Needed: 120 a year of a finger guard for the openings in one side plate of a tunnel robot's belt drive. Positions are along the plate from its middle; heights are from the track tubes' centres.

- The plate's outer face has a notch, ±36 mm, open upward from height 12. Two windows reach from 49 to 79 mm on each side of the middle, heights 10 to 50.
- M3 threads in the plate: ±42.5 mm, heights 24 and 56.
- Steel hooks stand on the same face from ±83 mm outward.
- Cross plates lie on the plate's top edge at height 66, from ±70 mm outward, and overhang the face by 2 mm.
- The robot's outer cover has its underside at height 81.
- The air is damp and water drips in.

One sheet can close the notch and both windows, since they lie in one face. I laser-cut it from 1.5 mm aluminium 5052 and anodise it.

The lower field is 162 mm wide. It laps the windows by 2 mm and stays 2 mm from the hooks. Its foot at height 9 lies just below the windows. It ends at height 65, because the overhanging cross plates start at 66.

The notch is open at the top, so the middle has to go higher. Between the cross plates a field 138 mm wide rises to height 77, with 1 mm free at each side and 4 mm under the outer cover. The outline is therefore a wide plate with a raised centre.

Four 3.4 mm holes meet the threads in the strips of metal between notch and windows.

CAD program (CadQuery, mm):

```python
"""Belt cover."""

import cadquery as cq


def four(x, y, cx=0, cy=0):
    return [(cx + i * x, cy + j * y) for j in (-1, 1) for i in (-1, 1)]


CLEAR = {2: 2.4, 2.5: 2.9, 3: 3.4, 4: 4.5, 5: 5.5, 6: 6.6, 8: 9, 10: 11}
CHEEK_TOP = 66
GUARD_T = 1.5
GUARD_TOP = 77
BELT_COVER_L, BELT_COVER_FOOT, BELT_COVER_HOLES = 162, 9, four(42.5, 16, 0, 40)
TIE_L = 100
TIE_Y = 120


def slab(w, h, r, depth, at=(0, 0)):
    """A rounded rectangle, extruded from a plane."""
    return cq.Workplane("XY").center(*at).rect(w, h).extrude(depth).edges("|Z").fillet(r)


def guard(screws, *fields):
    """Keeps fingers from the belt. A field is a width, a foot and a top; y is the height over the tubes."""
    slabs = [slab(width, top - foot, 3, GUARD_T, at=(0, (top + foot) / 2)) for width, foot, top in fields]
    sheet = slabs[0]
    for field in slabs[1:]:
        sheet = sheet.union(field)
    return sheet.faces(">Z").workplane(origin=(0, 0, 0)).pushPoints(screws).hole(CLEAR[3])


result = guard(
    BELT_COVER_HOLES,
    (BELT_COVER_L, BELT_COVER_FOOT, CHEEK_TOP - 1),
    (2 * TIE_Y - TIE_L - 2, BELT_COVER_FOOT, GUARD_TOP),
)
```
